Please design the seat that keeps a robot's battery in its place on the body's floor. Datum: the battery's centre, on the floor's top face.

The pack is 370 x 125 x 80 mm, weighs 6 kg and rests on foam pads that are 2 mm high under load. Two straps, 25 mm wide, cross over it at y = ±40; their feet reach out to x = ±215 and stop the pack lengthwise. M5 studs stand up from the floor at (±203, ±40), and another at (-180, 0), which enters a groove in the pack so that it seats one way only.

To change the pack, a user lifts its underside to 25 mm above the floor and draws it out toward +y. Nothing may stand in that path. Bumps push the pack with up to 180 N in any direction. Some damp gets in when it is changed outdoors. 50 a year.

The straps hold the pack down and lengthwise, so what is left is the sideways push. A channel does that: a flat base with a low wall along each long side, laser-cut and folded from one sheet.

The walls are 18 mm high, which leaves 7 mm under the lifted pack. Inside they are 126 mm apart, half a millimetre clear on each side. If 180 N acts near a wall's top over the pack's length, it bends the fold with 180 x 17 N mm on 370 x 1 mm, or 50 MPa. One millimetre of 304 stainless holds that, and it needs no coating that a sliding pack would scrape off.

The pads lift the pack above the 1 mm inside radius of the folds, so it doesn't ride up on them. The base is 430 mm long, to lie under the straps' feet. Five 5.5 mm holes pass the studs.

The model, in build123d:

```python
"""Battery tray."""

from build123d import *

CLEAR = {3: 3.4, 4: 4.5, 5: 5.5, 6: 6.6, 8: 9}  # clearance holes
BATTERY = (370, 125, 80)
BATTERY_Y = 164
BATTERY_KEY = (-180, 0)
TRAY_T, TRAY_L, TRAY_H, TRAY_PLAY = 1, 430, 18, 0.5
STRAP_SPAN = 80
STUD_X = 203
BATTERY_STUDS = [(x, BATTERY_Y + s * STRAP_SPAN / 2) for x in (-STUD_X, STUD_X) for s in (-1, 1)]


def outline(points, plane=Plane.XY):
    """A closed outline; a third number rounds that corner."""
    with BuildSketch(plane) as sketch:
        Polygon(*[p[:2] for p in points], align=None)
        for p in points:
            if len(p) > 2:
                fillet(sketch.vertices().sort_by_distance((p[0], p[1], 0))[0], p[2])
    return sketch.sketch


def folded(path, t, plane):
    """The section of a sheet that lies to the left of a square-cornered path, bent at an inner radius of one thickness."""
    ways = [(Vector(b) - Vector(a)).normalized() for a, b in zip(path, path[1:])]
    lefts = [Vector(-w.Y, w.X) * t for w in ways]
    near, far = [path[0]], [tuple(Vector(path[0]) + lefts[0])[:2]]
    for k, p in enumerate(path[1:-1]):
        to_left = ways[k].cross(ways[k + 1]).Z > 0
        near.append((*p, 2 * t if to_left else t))
        far.append((*tuple(Vector(p) + lefts[k] + lefts[k + 1])[:2], t if to_left else 2 * t))
    return outline([*near, path[-1], tuple(Vector(path[-1]) + lefts[-1])[:2], *far[::-1]], plane)


def channel(width, height, t, plane):
    return folded([(-width / 2, height), (-width / 2, 0), (width / 2, 0), (width / 2, height)], t, plane)


def holes(points, d):
    """Through holes along z, in the part that is being built."""
    with Locations(*points):
        Cylinder(d / 2, 400, mode=Mode.SUBTRACT)


with BuildPart() as tray:
    extrude(channel(BATTERY[1] + 2 * (TRAY_T + TRAY_PLAY), TRAY_H, TRAY_T, Plane.YZ), amount=TRAY_L / 2, both=True)
    holes([BATTERY_KEY, *[(x, y - BATTERY_Y) for x, y in BATTERY_STUDS]], CLEAR[5])

result = tray.part
```
